The thumb of a passive mechanical hand turns on a 6 mm tube between cheeks 19.5 mm apart and comes out through a window 18 mm wide. Please design it as one rigid piece.

Measure from the tube's centre, y to the back of the hand, z to the knuckles. The thumb swings from 34 to 106° off upright, toward the palm, and shuts upward. It must lock at 40, 58, 76 and 94°. The lock is a pawl 6 mm wide, pivoting at y 7.5, z 30.5 mm, whose nose corner rests at y 9.2, z 9.8. The shell leaves 15.5 mm of radius for whatever turns inside it. At the pad, 47 mm from the tube, 22 N pushes the thumb open. It is worn indoors and should look like a thumb that meets curled fingers. Quantity: 20 a year.

The load makes 22 × 47 = 1.03 N m. A large hub keeps the tooth force down, so the toothed band goes to 14.6 mm radius, 0.9 short of the shell. The pawl's line then passes 11 mm from the tube, and the thrust is 94 N. On a band 4.4 mm wide and teeth 1.5 mm deep that is about 14 MPa of bearing.

The locking faces are square to the thrust, so load cannot push the pawl out, and the other faces are ramps for clicking shut. Gaps follow at 18°.

It is printed in PLA on its side, which keeps bending and tooth load in the layers; the band's sloped flanks need no support. The barrel is 19 mm wide, and its bore is 6.3 mm on the 6 mm tube. The root is 17 mm thick, which leaves 0.5 mm on each side of the window. One 38° bend turns the tip up toward the fingers, and a sunk nail marks the outside.

CAD program (CadQuery, mm):

```python
"""Thumb, drawn upright (0°) about the tube's centre, with x along the tube. THUMB_Y, THUMB_Z, THUMB_PAWL_Y and THUMB_PAWL_Z are places in the hand, y from the knuckles' axis and z from the cuff's end; only their differences count here."""

from itertools import accumulate
from math import atan, cos, degrees, radians, sin, tan
import cadquery as cq

LEAD_IN = 0.4
TUBE_RUN_D = 6.3
BAND_W = 4.4
TOOTH_ROOT_R = 0.45
NAIL_W, NAIL_L, NAIL_DEPTH = 7.4, 12, 1
TIP = ((0, 1), (0.3, 0.98), (0.55, 0.91), (0.75, 0.78), (0.9, 0.58), (0.97, 0.38), (1, 0.15))  # share of the tip's length, share of its radius
THUMB_Y = -15.3
THUMB_Z = 99
THUMB_ANGLE = 76
THUMB_LENGTHS, THUMB_BEND, THUMB_BEND_R, THUMB_RADII = (32, 24), -38, 13, (8.5, 7.5, 6.8)
THUMB_TIP_L = 7
THUMB_TIP_RISE = 0.8
THUMB_HUB_W, THUMB_SIDE_R, THUMB_HUB_R, THUMB_BAND_R = 19, 9, 12.7, 14.6
THUMB_TEETH, THUMB_TOOTH_PITCH, THUMB_TOOTH_GAP, THUMB_TOOTH_AT, THUMB_TOOTH_DEPTH, THUMB_CLICKS = 7, 18, 10, 48, 1.5, 3
THUMB_PAWL_Y = -7.8
THUMB_PAWL_Z = 129.5


def polar(r, angle):
    return cq.Vector(r * cos(radians(angle)), r * sin(radians(angle)))


def between(rows, at):
    """The row of a table at a value of its first column."""
    a, b = next((a, b) for a, b in zip(rows, rows[1:]) if at <= b[0] or b is rows[-1])
    return [u + (v - u) * (at - a[0]) / (b[0] - a[0]) for u, v in zip(a, b)]


def locking_face(r, at, gap, depth, pivot):
    """The gap between two tooth tips: its bottom, where a pawl's nose sits, the slope that lays the locking face square to the thrust toward the pawl's pivot, and the way of the ramp."""
    ramp, tip = sorted((polar(r, at - gap / 2), polar(r, at + gap / 2)), key=lambda v: v.x)
    slope = degrees(atan((tip.x - depth / 2 - pivot[0]) / (pivot[1] - tip.y)))
    bottom = tip - polar(depth, slope)
    return bottom, slope, (ramp - bottom).normalized()


THUMB_NOSE, THUMB_SLOPE, THUMB_RAMP = locking_face(THUMB_BAND_R, THUMB_TOOTH_AT, THUMB_TOOTH_GAP, THUMB_TOOTH_DEPTH, (THUMB_PAWL_Y - THUMB_Y, THUMB_PAWL_Z - THUMB_Z))


def hub(width, side_r, r, band_r):
    """A barrel with a band round its middle; the band's flanks slope so that they print without support."""
    half, band, foot = width / 2, BAND_W / 2, BAND_W / 2 + band_r - r
    core = cq.Wire.makePolygon([cq.Vector(*p) for p in ((-half, side_r), (-half, 0), (half, 0), (half, side_r))])
    rim = cq.Wire.makePolygon([cq.Vector(*p) for p in ((foot, r), (band, band_r), (-band, band_r), (-foot, r))])
    shoulders = [
        cq.Edge.makeTangentArc(cq.Vector(side * foot, r), cq.Vector(side, -0.05), cq.Vector(side * half, side_r))
        for side in (1, -1)
    ]
    profile = cq.Wire.assembleEdges([*core.Edges(), shoulders[0], *rim.Edges(), shoulders[1]])
    return cq.Workplane("XY").newObject([profile]).toPending().revolve(360, (0, 0, 0), (1, 0, 0))


def hub_bore(width):
    """A hole along x, with a lead-in at both mouths."""
    half, r = width / 2, TUBE_RUN_D / 2
    return (
        cq.Workplane("XY")
        .polyline([(-half, 0), (-half, r + LEAD_IN), (-half + LEAD_IN, r), (half - LEAD_IN, r), (half, r + LEAD_IN), (half, 0)])
        .close()
        .revolve(360, (0, 0, 0), (1, 0, 0))
    )


def tooth_gap(corner, slope, ramp, width):
    """A gap with a rounded root in a hub's band: one face locks against the nose, the other lifts it."""
    size = BAND_W
    outline = [corner, corner + polar(size, slope), corner + polar(size, slope) + ramp * size, corner + ramp * size]
    return (
        cq.Workplane("YZ", origin=(-width / 2, 0, 0))
        .polyline([(p.x, p.y) for p in outline])
        .close()
        .extrude(width)
        .edges(cq.selectors.NearestToPointSelector((0, corner.x, corner.y)))
        .fillet(TOOTH_ROOT_R)
    )


def centre_line(lengths, bend, bend_r):
    """Two straight lengths from the hub outward, joined by a bend; a positive bend turns toward -y, a negative one, as here, toward +y."""
    setback = bend_r * tan(radians(abs(bend)) / 2)
    corner = cq.Vector(0, lengths[0])
    start = corner - cq.Vector(0, setback)
    end = corner + polar(setback, 90 + bend)
    last = corner + polar(lengths[1], 90 + bend)
    return (
        cq.Workplane("YZ")
        .lineTo(start.x, start.y)
        .tangentArcPoint((end.x, end.y), relative=False)
        .lineTo(last.x, last.y)
        .wire()
        .val()
    )


def digit(lengths, bend, bend_r, radii, tip_l, tip_rise):
    """A rigid digit whose blunt tip rises toward a sunk nail on the outside of its curve."""
    line = centre_line(lengths, bend, bend_r)
    taper = list(zip([s / sum(lengths) for s in (0, *accumulate(lengths))], radii))
    shaft = 1 - tip_l / line.Length()
    count, tip_r = round(line.Length() / 2), between(taper, shaft)[1]
    x_dir = (1 if bend > 0 else -1, 0, 0)
    tip = cq.Plane(line.positionAt(shaft), x_dir, line.tangentAt(1))
    sections = []
    for s in [shaft * k / count for k in range(count)]:
        plane = cq.Plane(line.positionAt(s), x_dir, line.tangentAt(s))
        sections.append(cq.Workplane(plane).circle(between(taper, s)[1]).val())
    for along, share in TIP:
        section = cq.Workplane(tip).workplane(offset=along * tip_l)
        sections.append(section.moveTo(0, tip_rise * tip_r * (1 - share)).circle(tip_r * share).val())
    body = cq.Workplane(obj=cq.Solid.makeLoft(sections))
    nail = (
        cq.Workplane(cq.Plane(tip.toWorldCoords((0, tip_r - NAIL_DEPTH, tip_l)), tip.zDir, tip.yDir))
        .slot2D(2 * NAIL_L, NAIL_W)
        .extrude(tip_r)
    )
    return body.cut(nail)


thumb = hub(THUMB_HUB_W, THUMB_SIDE_R, THUMB_HUB_R, THUMB_BAND_R)
gap = tooth_gap(THUMB_NOSE, THUMB_SLOPE, THUMB_RAMP, THUMB_HUB_W)
for k in range(THUMB_TEETH):
    thumb = thumb.cut(gap.rotate((0, 0, 0), (1, 0, 0), (k - THUMB_CLICKS) * THUMB_TOOTH_PITCH - THUMB_ANGLE))
thumb = thumb.union(digit(THUMB_LENGTHS, THUMB_BEND, THUMB_BEND_R, THUMB_RADII, THUMB_TIP_L, THUMB_TIP_RISE))
thumb = thumb.cut(hub_bore(THUMB_HUB_W))

result = thumb
```
